- Closes the front of a simulator's housing, lets cooling air out and comes off for service. One machine needs one; 120 a year.
- Datum: outer face of the sill it lies on, mid-width, 130 mm above the floor.
- Sill: 16 to 96 up, with M6 threads 35 up at ±135 and ±400. Two hooks inside the cover will rest on its top edge.
- Above: deck underside 326 up, its edge 80 behind the datum. A 19 mm cam lock catches a rail 82 behind, whose lower edge is 296 up.
- Sides: the corner boxes cross the datum face at ±436 and close in to ±297 at the deck edge.
- A hose gland, 48 across flats, stands out of the sill at +335, 60 up. It stays connected when the cover comes off.
- A 600 mm drip tray inside, floor 185 up, must drain outwards. Its flange covers the wall for 22 mm below that floor.
- Air: 190 m³/h. No opening may pass a 12.5 mm ball.

The cover must lift over a connected hose, so its gland notch is open at the bottom: 60 wide and 92 high round a gland 55 across corners.

I use 2 mm DC01, turret-punched and folded once. A 215 mm wall turns into a 136 mm shoulder, leaning in 36.5° to meet the deck. The shoulder's ends are cut at a slant to follow the corner boxes.

Fourteen chevrons in the shoulder give 14 × 13.5 × 52 = 98 cm². At 190 m³/h the air leaves at 5.4 m/s. The largest ball that enters a chevron is 11.7 mm.

Two columns of five louvres add outlets in the wall, though the tray's flange closes the second pair from the top. They open downwards, and the lower lips of the top pair lie at the tray's floor, so spills run out there. The louvres use a standard forming tool, which suits 120 a year.

Four 6.6 mm holes take the M6 screws, and a 19.2 mm hole takes the lock.

The part in CadQuery (millimetres):

```python
"""Front cover."""

import math
import cadquery as cq

SKIRT_Z = 130
COVER_T = 2
COVER_HALF = 430
SHOULDER_LEAN, SHOULDER_L = 36.5, 136
COVER_SCREW_U, COVER_SCREW_Z = (-400, -135, 135, 400), 165
VENT_U, VENT_Z = 135, 283
LOUVRE_L, LOUVRE_W, LOUVRE_H, LOUVRE_PITCH, LOUVRES = 66, 12, 6, 19, 5
CHEVRONS, CHEVRON_PITCH, CHEVRON_H, CHEVRON_W, CHEVRON_TIP, CHEVRON_AT = 14, 41, 52, 13.5, 22, 46
LOCK_AT = 95
LOCK_D = 19
HOSE_U = 335
HOSE_NOTCH = (60, 92)  # the gland sits in the sill, and the front cover lifts off over it
CLEARANCE = {3: 3.4, 4: 4.5, 5: 5.5, 6: 6.6, 8: 9, 10: 11, 12: 13.5}


def sin(degrees):
    return math.sin(math.radians(degrees))


def cos(degrees):
    return math.cos(math.radians(degrees))


def tan(degrees):
    return math.tan(math.radians(degrees))


Y = (0, 1, 0)
WALL_H = SHOULDER_Z = 345 - SKIRT_Z
SHOULDER = cq.Plane(origin=(0, 0, WALL_H), xDir=Y, normal=(cos(SHOULDER_LEAN), 0, sin(SHOULDER_LEAN)))  # on a cover: y runs up the slope
SHOULDER_TOP_HALF = COVER_HALF + 4 - SHOULDER_L * sin(SHOULDER_LEAN) * tan(60)
SHOULDER_FROM = 6  # the slanted edges start clear of the bend
COVER_HOLES = [(u, COVER_SCREW_Z - SKIRT_Z, CLEARANCE[6]) for u in COVER_SCREW_U]
LOUVRE_AT = [(s * VENT_U, VENT_Z - SKIRT_Z + (k - (LOUVRES - 1) / 2) * LOUVRE_PITCH) for s in (-1, 1) for k in range(LOUVRES)]
CHEVRON = [(x - (CHEVRON_W + CHEVRON_TIP) / 2, y) for x, y in (
    (0, -CHEVRON_H / 2), (CHEVRON_W, -CHEVRON_H / 2), (CHEVRON_W + CHEVRON_TIP, 0), (CHEVRON_W, CHEVRON_H / 2), (0, CHEVRON_H / 2), (CHEVRON_TIP, 0))]
CHEVRON_U = [(k - (CHEVRONS - 1) / 2) * CHEVRON_PITCH for k in range(CHEVRONS)]


def louvre_hood():
    """A wedge on the sheet's face, highest along its open lower edge, with slanted ends."""
    ends = (
        cq.Workplane("XY")
        .polyline([(0, -LOUVRE_L / 2), (LOUVRE_L / 2, 0), (0, LOUVRE_L / 2)])
        .close()
        .extrude(LOUVRE_W, both=True)
    )
    return (
        cq.Workplane("XZ")
        .polyline([(0, -LOUVRE_W / 2), (LOUVRE_H, -LOUVRE_W / 2), (0, LOUVRE_W / 2)])
        .close()
        .extrude(LOUVRE_L / 2, both=True)
        .intersect(ends)
    )


def side_cover(holes):
    """Origin: the middle of the lower edge, outside, which is 2 in front of the brief's datum on the sill."""
    top = (-SHOULDER_L * sin(SHOULDER_LEAN), WALL_H + SHOULDER_L * cos(SHOULDER_LEAN))
    inner_top = (top[0] - COVER_T * cos(SHOULDER_LEAN), top[1] - COVER_T * sin(SHOULDER_LEAN))
    inner_bend = (-COVER_T, WALL_H - COVER_T * tan(SHOULDER_LEAN / 2))
    cover = (
        cq.Workplane("XZ")
        .polyline([(0, 0), (0, WALL_H), top, inner_top, inner_bend, (-COVER_T, 0)])
        .close()
        .extrude(COVER_HALF, both=True)
        .edges(cq.selectors.NearestToPointSelector((0, 0, WALL_H)))
        .fillet(2 * COVER_T)
        .edges(cq.selectors.NearestToPointSelector((inner_bend[0], 0, inner_bend[1])))
        .fillet(COVER_T)
    )

    openings = cq.Workplane(SHOULDER)
    for s in (-1, 1):
        openings = openings.polyline(
            [(s * COVER_HALF, SHOULDER_FROM), (s * COVER_HALF, SHOULDER_L), (s * SHOULDER_TOP_HALF, SHOULDER_L)]
        ).close()
    for u in CHEVRON_U:
        openings = openings.polyline([(u + x, CHEVRON_AT + y) for x, y in CHEVRON]).close()
    openings = openings.pushPoints([(0, LOCK_AT)]).circle(LOCK_D / 2 + 0.1)
    cover = cover.cut(openings.extrude(COVER_T + 1, both=True))

    for u, z, diameter in holes:
        cover = cover.cut(cq.Workplane("YZ").center(u, z).circle(diameter / 2).extrude(-COVER_T))

    hood = louvre_hood()
    for u, z in LOUVRE_AT:
        cover = cover.union(hood.translate((0, u, z))).cut(hood.translate((-COVER_T, u, z)))
    return cover


notch = (
    cq.Workplane("YZ")
    .center(HOSE_U, HOSE_NOTCH[1] / 2)
    .rect(*HOSE_NOTCH)
    .extrude(-COVER_T)
)

result = side_cover(COVER_HOLES).cut(notch)
```
